Two breadboard walls stand 88 mm apart on a teaching robot, and need a tie near their top edges that also carries a character display. Take as datum the middle between the walls on the line of their centre holes; y runs rearward and x left. Each wall offers 3.4 mm holes at y = 0 and y = 78.5, 7.5 mm below its top edge, and ends at y = 82.5. The display's board is 80 × 36 mm with holes on 75 × 31 mm, centred at (−2, 58.5). Its ribbon leaves at the left edge and runs down beside the wall, and its lower plug, 5.1 × 17.8 mm, must pass during assembly. Students look down through this part at the circuit board below. It carries the display and 0.2 kg, and may be pushed with 10 N. Indoors, six a year.

Because students look through it, the bridge is clear: 6 mm cast acrylic, laser cut to 88 × 96 mm. It fits exactly between the walls, and ends level with them at the rear.

The walls are fixed by screws straight into the bridge's edges, two on each side, with M3 threads 11.5 mm deep. This saves four angles and leaves the view free. The sheet's 6 mm leaves 1.5 mm above and below each thread. That is the part's weak spot, so the screws are tightened gently.

Bending hardly matters. A 10 N push in the middle gives 10 × 88 / 4 = 220 N mm on 576 mm³, or 0.4 MPa.

Four M2 threads in the face take the display, so it needs no nuts below. In the left edge a notch, 21 mm long and 6 mm deep, lets the ribbon's plug through. The ribbon can then be made up on the bench with both plugs on.

CAD program (OpenSCAD, mm):

```openscad
// Bridge. Its underside lies on z = 0, and its middle on the origin, 34.5 mm behind the brief's datum.
//
// WALL_Y, POST_REAR, BRIDGE_Y and LCD_Y count from a point 9 mm behind that datum.

$fn = 96;
eps = 0.01;

PITCH = 0.5;  // M3
ACRYLIC = 6;
WALL_L = 165;
WALL_X = 44;  // inner face
WALL_Y = -9;  // middle
WALL_HOLE_Y = 78.5;
POST_REAR = WALL_Y + WALL_HOLE_Y;
BRIDGE_L = 96;
BRIDGE_Y = WALL_Y + (WALL_L - BRIDGE_L) / 2;
BRIDGE_SCREW_YS = [WALL_Y, POST_REAR];
// M3 in the edges of the acrylic
EDGE_THREAD = 11.5;
EDGE_DRILL = 13.5;
// the ribbon's lower plug passes
RIBBON_NOTCH_L = 21;
RIBBON_NOTCH_W = 6;
LCD_X = -2;
LCD_Y = 49.5;
LCD_HOLES = [75, 31];
NOTCH_R = 1.5;
SIDES = [-1, 1];  // right, left

// Four places on a rectangle about x, y.
function grid(wide, long, x = 0, y = 0) =
    [for (i = SIDES, j = SIDES) [x + i * wide / 2, y + j * long / 2]];

LCD_AT = grid(LCD_HOLES[0], LCD_HOLES[1], LCD_X, LCD_Y);

// Blind M3 thread in the edge of the part; the mouth's z points out of it.
module tapped_edge() {
    translate([0, 0, -EDGE_THREAD])
        cylinder(r = 1.5, h = EDGE_THREAD + eps);
    translate([0, 0, -EDGE_DRILL])
        cylinder(r = (3 - PITCH) / 2, h = EDGE_DRILL + eps);
}

module bridge_outline() {
    difference() {
        square([2 * WALL_X, BRIDGE_L], center = true);
        translate([WALL_X, LCD_Y - BRIDGE_Y])
            offset(r = NOTCH_R)
                square([2 * (RIBBON_NOTCH_W - NOTCH_R), RIBBON_NOTCH_L - 2 * NOTCH_R], center = true);
    }
}

module bridge() {
    difference() {
        linear_extrude(ACRYLIC)
            bridge_outline();
        for (p = LCD_AT)
            translate([p[0], p[1] - BRIDGE_Y, -eps])
                cylinder(r = 1, h = ACRYLIC + 2 * eps);  // M2
        for (s = SIDES, y = BRIDGE_SCREW_YS)
            translate([s * WALL_X, y - BRIDGE_Y, ACRYLIC / 2])
                rotate([0, s * 90, 0])
                    tapped_edge();
    }
}

bridge();
```
